Upper half of a small electronics case, 10,000 a year. Datum: middle of the base's underside; x right, y back, z up, mm.

The base is 73.6 x 44, corners 2, and ends at z 10.3. It has barbs 3.8 wide, z 7.8 to 13.6, in recesses 10.4 wide, 1.65 deep and down to z 4.8, at (23.3, ±22) and (-36.8, 0).

The board's top is at z 16.3, on posts at (-29, ±15), (19, 15) and (19, -4). On it:
- plug header, 17.6 x 11.8, top z 27.9, at (2.6, 13.2); a 30 N pull on its lead must not lift the board;
- dial at (10.3, -14), 6.8 across, with a flange at z 26.5 to 27.6 and a lug 2.4 wide, radius 6, to be stopped 90° either side of straight back; it sets three ranges, one at each stop and one midway;
- button at (21.3, -14), 4.6 across, flange top z 26.9;
- light pipe at (30.2, -14), 4 to 4.2 across, foot top z 19.1.

All three need 0.5 end play and must stay in. Heat is 2.5 W at most, protection IP20.

The cover locates three controls and holds the board, so those features are moulded into it, in PC-ABS V0 with 1.5 mm walls. The ceiling is at z 28.1.

- Four ribs reach down to the board right over its posts and take the pull on the lead. Three loops pass it to the base's barbs. If one loop took all 30 N, its two legs would see 30 / 8.7 mm² = 3.4 MPa.
- The opening for the plug is 16 mm long, shorter than the header, so the ceiling also covers the header's ends.
- The holes for the controls have 0.2 mm play all round. A 0.7 mm collar over the button and an 8.5 mm sleeve round the light pipe bring the ceiling down to 0.5 mm above their flange and foot.
- Two blocks beside the dial meet its lug at 90° each way. Three ticks mark the positions.
- Vents 1.1 mm wide, high in the walls, let the warm air out.

Side slides in the mould form vents and loops.

The part in CadQuery (millimetres):

```python
"""Module cover."""

from math import radians, tan
import cadquery as cq

DRAFT = 0.6
WALL = 2
PLAY = 0.2
MODULE_L = 73.6
MODULE_W = 44
MODULE_H = 29.6
MODULE_R = 2
SHELL = 1.5
SEAM_Z = 10.3
VENT_PITCH = 2.54
VENT_W = 1.1
HIGH_VENT = (15.2, 27.6)
LOOP_X, LOOP_W, LOOP_Z, EYE_W, EYE_Z = 23.3, 10, 5, 4.2, (7.6, 13.8)
VENT_X, MARK_X = LOOP_X - 9 * VENT_PITCH, LOOP_X - 15 * VENT_PITCH
CONTROL_Y, DIAL_X, BUTTON_X, LAMP_X = -14, 10.3, 21.3, 30.2
DIAL_D, BUTTON_D, LENS_D, DIAL_STEP = 6.8, 4.6, 4, 90
PORT_AT, PORT = (2.6, 13.2), (16, 12)
CEILING = MODULE_H - SHELL
BOARD_T = 1.6
BOARD_Z = 14.7
BOARD_TOP = BOARD_Z + BOARD_T
POSTS = ((-29, -15), (-29, 15), (19, 15), (19, -4))
TACT_H = 9.5
END_PLAY = 0.5  # over dial, button and light pipe, for the tolerances of board, switches and cover
FLANGE_T, DIAL_LUG, PIPE_FOOT = 1.1, (2.4, 6), (5.6, 2.8)  # the lug's width and radius; the foot's diameter and height
LOOP_PLACES = [cq.Location((LOOP_X, -MODULE_W / 2, 0)), cq.Location((LOOP_X, MODULE_W / 2, 0), (0, 0, 180)),
               cq.Location((-MODULE_L / 2, 0, 0), (0, 0, -90))]  # y runs into the wall


def block(x0, x1, y0, y1, z0, z1):
    """A box between its faces."""
    return (
        cq.Workplane("XY")
        .box(abs(x1 - x0), abs(y1 - y0), abs(z1 - z0))
        .translate(((x0 + x1) / 2, (y0 + y1) / 2, (z0 + z1) / 2))
    )


def lean(length):
    return length * tan(radians(DRAFT))


def drafted(plane, u, v, depth, taper=DRAFT):
    """A prism on that plane, between u and v at its root, that narrows by the taper."""
    return (
        cq.Workplane(plane)
        .center(sum(u) / 2, sum(v) / 2)
        .rect(abs(u[1] - u[0]), abs(v[1] - v[0]))
        .extrude(depth, taper=taper)
    )


def module_room(mouth, floor):
    """The cover's hollow, from its mouth up to the ceiling."""
    outline = (
        cq.Sketch()
        .rect(MODULE_L - 2 * SHELL, MODULE_W - 2 * SHELL)
        .vertices()
        .fillet(MODULE_R - 1)
    )
    return (
        cq.Workplane("XY", origin=(0, 0, mouth))
        .placeSketch(outline)
        .extrude(floor - mouth, taper=DRAFT)
        .faces(">Z")
        .edges()
        .fillet(0.4)
    )


def vents(along, across, span):
    """Slots through the long and the short walls, by their numbers in the pitch."""
    length, middle = span[1] - span[0], sum(span) / 2
    long_walls = (
        cq.Workplane("XZ")
        .pushPoints([(VENT_X + n * VENT_PITCH, middle) for n in along])
        .slot2D(length, VENT_W, 90)
        .extrude(MODULE_W / 2 + 1, both=True)
    )
    short_walls = (
        cq.Workplane("YZ")
        .pushPoints([(n * VENT_PITCH, middle) for n in across])
        .slot2D(length, VENT_W, 90)
        .extrude(MODULE_L / 2 + 1, both=True)
    )
    return long_walls, short_walls


cover = (
    cq.Workplane("XY", origin=(0, 0, SEAM_Z))
    .box(MODULE_L, MODULE_W, MODULE_H - SEAM_Z, centered=(True, True, False))
    .edges("|Z")
    .fillet(MODULE_R)
    .faces(">Z")
    .edges()
    .fillet(1.2)
    .faces("<Z")
    .edges()
    .chamfer(0.25)
)
loop = block(-LOOP_W / 2, LOOP_W / 2, 0, WALL, LOOP_Z, SEAM_Z + 0.5).edges("|Y and <Z").fillet(0.8)
for place in LOOP_PLACES:
    cover = cover.union(cq.Workplane(obj=loop.val().moved(place)))
cover = cover.cut(module_room(LOOP_Z, CEILING))

eye = block(-EYE_W / 2, EYE_W / 2, 0, WALL, *EYE_Z)
groove = block(-EYE_W / 2, EYE_W / 2, 0, 0.5, EYE_Z[1], MODULE_H)
for place in LOOP_PLACES:
    for tool in (eye, groove):
        cover = cover.cut(cq.Workplane(obj=tool.val().moved(place)))
for slots in vents([5, 6, 12, 13], [-4, -3, *range(3, 8)], HIGH_VENT):
    cover = cover.cut(slots)
cover = cover.cut(block(MARK_X - 0.6, MARK_X + 0.6, -MODULE_W / 2, 0.4 - MODULE_W / 2, 19.6, MODULE_H))

# the button's collar, the light pipe's sleeve, the dial's end stops, and ribs that hold the board down
collar, sleeve = (CEILING - BOARD_TOP - END_PLAY - below for below in (TACT_H + FLANGE_T, PIPE_FOOT[1]))
cover = cover.union(
    cq.Workplane("XY", origin=(BUTTON_X, CONTROL_Y, CEILING - collar))
    .circle(BUTTON_D / 2 + 1.4)
    .extrude(collar)
)
sleeve_at = cq.Vector(LAMP_X, CONTROL_Y, CEILING - sleeve)
outside = cq.Solid.makeCone(LENS_D / 2 + 1.3, LENS_D / 2 + 1.3 + lean(sleeve), sleeve, sleeve_at)
bore = cq.Solid.makeCone(LENS_D / 2 + PLAY + lean(sleeve), LENS_D / 2 + PLAY, sleeve, sleeve_at)
cover = cover.union(cq.Workplane(obj=outside)).cut(cq.Workplane(obj=bore))
for s in (-1, 1):
    stop = block(s * (DIAL_D / 2 + 1.3), s * (DIAL_LUG[1] + 0.4), -WALL, 0, -END_PLAY - FLANGE_T, 0)
    cover = cover.union(stop.translate((DIAL_X, CONTROL_Y - DIAL_LUG[0] / 2, CEILING)))
for x, y in POSTS:
    root = cq.Plane(origin=(x, y, CEILING), xDir=(1, 0, 0), normal=(0, 0, -1))
    cover = cover.union(drafted(root, (-2.2, 2.2), (-0.6, 0.6), CEILING - BOARD_TOP))

for x, d in ((DIAL_X, DIAL_D + 2 * PLAY), (BUTTON_X, BUTTON_D + 2 * PLAY), (LAMP_X, LENS_D + 2 * PLAY)):
    cover = cover.cut(cq.Workplane("XY", origin=(x, CONTROL_Y, MODULE_H)).circle(d / 2).extrude(-4))
cover = cover.cut(cq.Workplane("XY", origin=(*PORT_AT, MODULE_H)).box(*PORT, 2 * SHELL))
cover = cover.cut(
    cq.Workplane("XY", origin=(DIAL_X, CONTROL_Y, MODULE_H))
    .polarArray(DIAL_D / 2 + 1.9, 90 - DIAL_STEP, 2 * DIAL_STEP, 3)
    .rect(1.8, 0.6)
    .extrude(-0.3)  # ticks of the three ranges
)

result = cover
```
